A robot joint's cables, in a bundle of up to 5 mm, pass through its middle. The lining we need also takes the output's angle to an encoder at the rear. Measured forwards from its rear end, an encoder hub with a 7.5 mm bore slides on over the first 7.8 mm and may move 0.2 mm further. A shaft seal for 8 mm lies at 29.1 to 32.1 mm and a ball bearing, 8 mm in bore, at 32.4 to 35.9 mm; both are pushed on from the rear and turn at about 3,060 rpm against the lining. The motor's shaft round it has a 9 mm bore. At the front the output flange has a 9 mm bore, which must be grease-tight, and a recess 12.2 mm wide whose floor is at 63.2 mm and which is 1 mm deep. Only seal and bearing drag load it. Volume: 1,200 a year.

The seal's lip rubs at π × 0.008 × 51 = 1.3 m/s, so the track must be hard and smooth. I turn the tube from 42CrMo4 bar, harden it at the seal and the bearing and grind it to 7.99 mm.

With a 6 mm bore the wall is 1 mm there, and the cables have 1 mm to spare. The rear 8 mm is thinner, 7.48 mm, so marks left by the encoder hub's fastening stay below the track. A 1 mm cone leads seal and bearing up to full size without cutting the lip.

The front 10 mm is 9.025 mm across, an interference of 0.025 mm in the flange. That carries the small drag and keeps grease in. A collar, 12 mm wide and 1 mm thick, stops the tube at a set depth and ends flush in the recess. All diameters grow towards the front, so the tube goes in from there in one push.

CAD program (OpenSCAD, mm):

```openscad
// Output tube A. Lines the bore and takes the output's angle back to its encoder; hard and ground under the lip seal and the bearing

$fn = 96;

bore = 6;
EDGE = 0.3;  // lead-in chamfer
BREAK = 0.15;  // broken edge
PILOT_PLAY = 0.01;  // of this tube's ground shank in its bearing
SEAT_PLAY = 0.02;  // of a pilot that is pushed in by hand
TUBE_COLLAR = 1;
TUBE_CONE = 1;  // the cone leads the lip seal and the bearing on
TUBE_PRESS = 0.025;  // in the output flange: interference
TUBE_GRIP = 10;  // and length

// Diameters
tube = 8;
tube_end = tube - 0.5;
tube_seat = tube + 1;
tube_collar = tube + 4;

// Stations along the actuator's axis
tube_z = 2;
tube_step_z = 10;
recess_z = 65.2;

module output_tube_outline() {
    inner = bore / 2;
    end = (tube_end - SEAT_PLAY) / 2;
    shank = (tube - PILOT_PLAY) / 2;
    seat = (tube_seat + TUBE_PRESS) / 2;
    collar = tube_collar / 2;
    step = tube_step_z - tube_z;
    sunk = recess_z - tube_z;
    front = sunk + TUBE_COLLAR;

    polygon([
        [inner, 0.2],
        [inner + 0.2, 0],
        [end - EDGE, 0],
        [end, EDGE],
        [end, step],
        [shank, step + TUBE_CONE],
        [shank, sunk - TUBE_GRIP - TUBE_CONE],
        [seat, sunk - TUBE_GRIP],
        [seat, sunk],
        [collar - BREAK, sunk],
        [collar, sunk + BREAK],
        [collar, front - BREAK],
        [collar - BREAK, front],
        [inner + EDGE, front],
        [inner, front - EDGE]
    ]);
}

rotate_extrude()
    output_tube_outline();
```
